- Holds a track frame at a fixed distance from a robot's hull. There are three on each side, 240 a year in all.
- From the hull's outer face at 0, the frame plate's inner face lies at 172 mm.
- Hull end: an M12 stud stands 22 mm out of the flank.
- Frame end: an M12 bolt comes through the plate and reaches about 21 mm past its face.
- Load, with 500 kg on the robot: 2.7 kN of tension and 1.1 kN across the piece.
- Slings round four of them also lift the robot, 0.9 kN each.
- It is screwed on from outside, with the hull closed, and must be tightened there.
- Sand, water and hosing.

The load across the rod matters more than the tension. Held at both ends, it sees 1.1 kN x 86 mm = 95 Nm at its faces. A thin rod would rock on its stud, so I want a broad foot: 49 mm, a skim off 50 mm bar. Bending is then 9 MPa at most, across the spanner flats, and aluminium is enough. 6061 also saves about two thirds of the mass of steel.

Both ends are faced square to 172 and tapped M12, 27 deep. The 22 mm of stud gives 1.8 diameters of thread in aluminium.

Two flats, 41 across and 30 long, are milled at the frame end, where a spanner reaches before the frame is on. They leave the hull's end fully round, so the foot on the thin flank keeps its whole width. One millimetre chamfers break the end faces. The plain round body gives slings no sharp edge, and powder coating keeps wet sand off the metal.

The model, in CadQuery:

```python
"""Spacer rod."""

import cadquery as cq

SIDES = (-1, 1)  # the two flats, towards -x and +x
PITCH = {3: 0.5, 4: 0.7, 5: 0.8, 6: 1, 8: 1.25, 10: 1.5, 12: 1.75}  # ISO 261 coarse
HULL_HALF = 232
TRACK_Y = 460
FRAME_HALF = 56
FRAME_IN = TRACK_Y - FRAME_HALF
ROD_D = 49
ROD_FLATS = (41, 30)


def tapped(d, length):
    """A thread of that length, up from the origin; its core hole goes three pitches further."""
    r = round(d - PITCH[d] + 0.01, 1) / 2
    depth = length + 3 * PITCH[d]
    return (
        cq.Workplane("XZ")
        .polyline([(0, 0), (d / 2, 0), (d / 2, length), (r, length), (r, depth), (0, depth + 0.6 * r)])
        .close()
        .revolve(360, (0, 0), (0, 1))
    )


ROD_L = FRAME_IN - HULL_HALF
ROD_HOLE = tapped(12, 27)

bar = cq.Workplane("XY").circle(ROD_D / 2).extrude(ROD_L).faces("<Z or >Z").edges().chamfer(1)
bar = bar.cut(ROD_HOLE).cut(ROD_HOLE.mirror("XY", (0, 0, ROD_L / 2)))

flats = (
    cq.Workplane("XY", origin=(0, 0, ROD_L - ROD_FLATS[1]))
    .pushPoints([(s * (ROD_FLATS[0] + ROD_D) / 2, 0) for s in SIDES])
    .rect(ROD_D, 2 * ROD_D)
    .extrude(ROD_FLATS[1])
)

result = bar.cut(flats)
```
